Near its tip, the fixed jaw of a crate clamp is an open frame: two level rails of 30 mm square tube joined by an upright post. A panel is wanted there to stop the rails from racking. Distances are from the post's inner side, toward the jaw's root.
- Clear height between the rails: 94 mm.
- The next panel begins at 137 mm.
- The tab that carries the crate is centred at 110 mm and puts 200 N of vertical load on the rails.
- The crate side of the panel must lie at least 1 mm behind the rails' inner faces.
- The jaw hangs far out on a hand-guided arm, so mass counts here.
- Indoors. 40 a year.

A flat panel in 4 mm S235 fills the 94 mm between the rails and is welded to them. It is laser cut, so openings cost little. The 4 mm thickness lies within the depth of the 30 mm rails, so the panel can be set back from the crate.

It is 84 mm wide, from the post inward, and leaves 53 mm open before the next panel.

Two slots of 52 x 22 mm, one above the other, take out over a quarter of the area and about 70 g at the jaw's far end. A vertical cut through them still leaves 50 mm of height, or 200 mm². The tab stands nearer the root than the slots, so its 200 N runs to the root without crossing this cut; even if all of it did cross, that would be only 1 MPa of shear. The margins are 16 mm at the sides and 13 mm at top and bottom, enough to weld along without burning into the slots. Their corners have an 8 mm radius.

CAD program (CadQuery, mm):

```python
"""Narrow slotted plate, centred on x and y: x runs along the rails toward the post, whose inner side is at x = 42; y is up; the crate side is z = 0."""

import cadquery as cq

RAIL = 30
FRAME_HALF = 77
CAP_PLATE_T = 3
POST_L = 2 * (FRAME_HALF - RAIL)
JAW_TIP = 590
WEB_T = 4
SLOT_PLATES, JAW_SLOT, JAW_SLOT_Z = ((308, 112), (JAW_TIP - CAP_PLATE_T - RAIL - 84, 84)), (52, 22), 23
w = SLOT_PLATES[1][1]

slots = (
    cq.Workplane("XY")
    .pushPoints([(0, -JAW_SLOT_Z), (0, JAW_SLOT_Z)])
    .rect(*JAW_SLOT)
    .extrude(WEB_T)
    .edges("|Z")
    .fillet(8)
)

result = cq.Workplane("XY").rect(w, POST_L).extrude(WEB_T).cut(slots)
```
